One shelf design, used at two levels, for a robot's electronics: 6,000 a year. Datum: the robot's upright axis, at the shelf's underside; y points to the robot's front.

It hangs between four 20 mm posts centred on (±110, −15) and (±110, −125). M5 screws come inward through them, 16 mm below the datum, and end 5 mm beyond each post's inner face.

One level carries a converter, a controller board and an inertial unit; the other a computer and a router. Converter and computer: M4, 100 × 60 pattern round (0, 60). Router: M4, 80 × 50 round (0, −80). Board: M3 standoffs, 110 × 74 round (0, −80). Inertial unit: M3 at (±14, 0). Cable bundles pass through at (±38, −22) in grommets for 25 mm holes. The heaviest unit weighs 0.9 kg. Everything stays within radius 190. The robot rolls over 10 mm sills all day.

I make it from 2 mm DC01 steel, laser-cut, with two bends, then zinc-plated. Drilling both levels' patterns into every shelf costs a few seconds of cutting and saves a second part.

The long sides are bent down 25 mm. These flanges meet the posts, and they stiffen the part that matters: the shelf runs from y −138 to 112, so the computer hangs 75 mm beyond the front posts. Its 9 N gives 0.66 N m, and the flanges alone take that at under 2 MPa, so sills leave plenty in hand.

Over the flanges the shelf is 199.5 mm wide, 0.25 mm less than the room on each side. It slips in between the posts, and the screws draw it up without bending it.

M5 clinch nuts sit in the flanges, because no spanner reaches there once the units are fitted. Board standoffs are pressed into 4.2 mm holes. The two 25 mm holes take the grommets.

The model, in build123d:

```python
"""Board shelf."""

from build123d import *

CLEAR = {3: 3.4, 4: 4.5, 5: 5.5, 6: 6.6}  # ISO 273 medium
CLINCH_HOLE = {4: 5.4, 5: 6.4, 6: 8.7}
STANDOFF_HOLE = 4.2
GROMMET_HOLE = 25
PLATE_T = 12
SHEET_T = 2
POST = 20
LOWER_POSTS = [(110, -15), (110, -125)]
TRAY_YS = (-138, 112)
TRAY_FLANGE = 25
TRAY_SCREW_DROP = 16
TRAY_PLAY = 0.25
TRAY_GROMMET = (38, -22)
TRAY_HALF = LOWER_POSTS[0][0] - POST / 2 - TRAY_PLAY
UNIT_AT = (0, 60)
UNIT_HOLES = (100, 60)
ROUTER_AT = (0, -80)
ROUTER_HOLES = (80, 50)
IMU_HOLES = [(-14, 0), (14, 0)]
BOARD_EDGE = 5
MOTION_BOARD, MOTION_BOARD_AT = (120, 84), (0, -80)
UP = (Align.CENTER, Align.CENTER, Align.MIN)
DOWN = (Align.CENTER, Align.CENTER, Align.MAX)


def at_y(y):
    """The upright plane at y, with x and z as its own x and y; it faces -y."""
    return Plane.XZ.offset(-y)


def both(points):
    """The points and their mirror images across x = 0."""
    return [(side * p[0], *p[1:]) for p in points for side in (1, -1)]


def grid(dx, dy, at=(0, 0)):
    return [(at[0] + i * dx / 2, at[1] + k * dy / 2) for i in (-1, 1) for k in (-1, 1)]


def pegs(plane, points, d, length, mode=Mode.ADD):
    """Cylinders that stand on a plane, or hang under it if the length is negative."""
    with Locations(plane):
        with Locations(*points):
            Cylinder(d / 2, abs(length), align=UP if length > 0 else DOWN, mode=mode)


def holes(plane, points, d, depth):
    pegs(plane, points, d, depth, Mode.SUBTRACT)


def folded(plane, line, t, width):
    """Sheet bent square along its middle line, with an inside radius of one thickness."""
    points = [Vector(*p) for p in line]
    ways = [(b - a).normalized() for a, b in zip(points, points[1:])]
    lefts = [Vector(-w.Y, w.X) * t / 2 for w in ways]
    shifts = [lefts[0], *(a + b for a, b in zip(lefts, lefts[1:])), lefts[-1]]
    right, left = ([p + s * side for p, s in zip(points, shifts)] for side in (-1, 1))
    with BuildSketch(plane) as section:
        Polygon(*right, *left[::-1], align=None)
        for corner, before, after in zip(points[1:], ways, ways[1:]):
            for side, radius in ((1, t), (-1, 2 * t)):
                fillet(section.vertices().sort_by_distance(corner + (after - before) * side * t / 2)[0], radius)
    extrude(section.sketch, amount=width / 2, both=True)


def pierce(points, d, plane=Plane.XY):
    """Holes through the sheet that lies at the plane."""
    holes(plane.offset(-PLATE_T / 2), points, d, 1.5 * PLATE_T)


def board_holes(size, at=(0, 0)):
    return grid(size[0] - 2 * BOARD_EDGE, size[1] - 2 * BOARD_EDGE, at)


side = TRAY_HALF - SHEET_T / 2
with BuildPart() as tray:
    folded(at_y(sum(TRAY_YS) / 2), [(-side, -TRAY_FLANGE), (-side, SHEET_T / 2), (side, SHEET_T / 2), (side, -TRAY_FLANGE)], SHEET_T, TRAY_YS[1] - TRAY_YS[0])
    holes(Plane.YZ.offset(-150), [(y, -TRAY_SCREW_DROP) for _, y in LOWER_POSTS], CLINCH_HOLE[5], 300)
    pierce(grid(*UNIT_HOLES, UNIT_AT) + grid(*ROUTER_HOLES, ROUTER_AT), CLEAR[4])
    pierce(IMU_HOLES, CLEAR[3])
    pierce(both([TRAY_GROMMET]), GROMMET_HOLE)
    pierce(board_holes(MOTION_BOARD, MOTION_BOARD_AT), STANDOFF_HOLE)

result = tray.part
```
